The shells of an underwater grab pivot on hardened steel pins, and this is the bearing between pin and shell.

Each shell has a steel hub, 111 mm long with a 45 mm bore, and takes two bearings, one flush with each end. The pin is ground to 34.95 mm. Grease comes out of it 8 mm from the hub's middle and must reach both bearings. Thrust washers at the hub's ends take the side load.

With a shell blocked, one bearing carries up to 25 kN. It swings through 110° in about 7 s, several times an hour, and grit gets in now and then. Replacement should need only a press. For two shells a grab, that makes 48 a year.

Slow swinging under high load, with grease and some grit, suits phosphor bronze better than rolling bearings, which would dent and rust.

A length of 40 mm gives 25,000 / (35 × 40) = 18 MPa at the worst, and two such bushes still leave 31 mm free in the hub. The pin's grease hole opens into that gap and feeds both from their inner ends, so the bush needs no hole or groove of its own.

The outside is 45.08 mm, a press fit that holds without a screw and can be pushed out again. Pressing closes the bore by about 0.06 mm. It is turned to 35.06 mm and ends near 35.00, which leaves 0.05 mm for the grease film. The wall is 5 mm.

As the washers take the side load, there is no collar, and all four are alike. They are turned from bronze tube, which wastes less than solid bar.

The model, in CadQuery:

```python
"""Pivot bush."""

import cadquery as cq

BUSH_PRESS = 0.08
CLOSE_IN = 0.06
PIVOT_D = 35
HUB_BORE = 45
LENGTH = 40
CHAMFER = 0.5

result = (
    cq.Workplane("XY")
    .circle((HUB_BORE + BUSH_PRESS) / 2)
    .circle((PIVOT_D + CLOSE_IN) / 2)
    .extrude(LENGTH)
    .faces("|Z")
    .edges()
    .chamfer(CHAMFER)
)
```
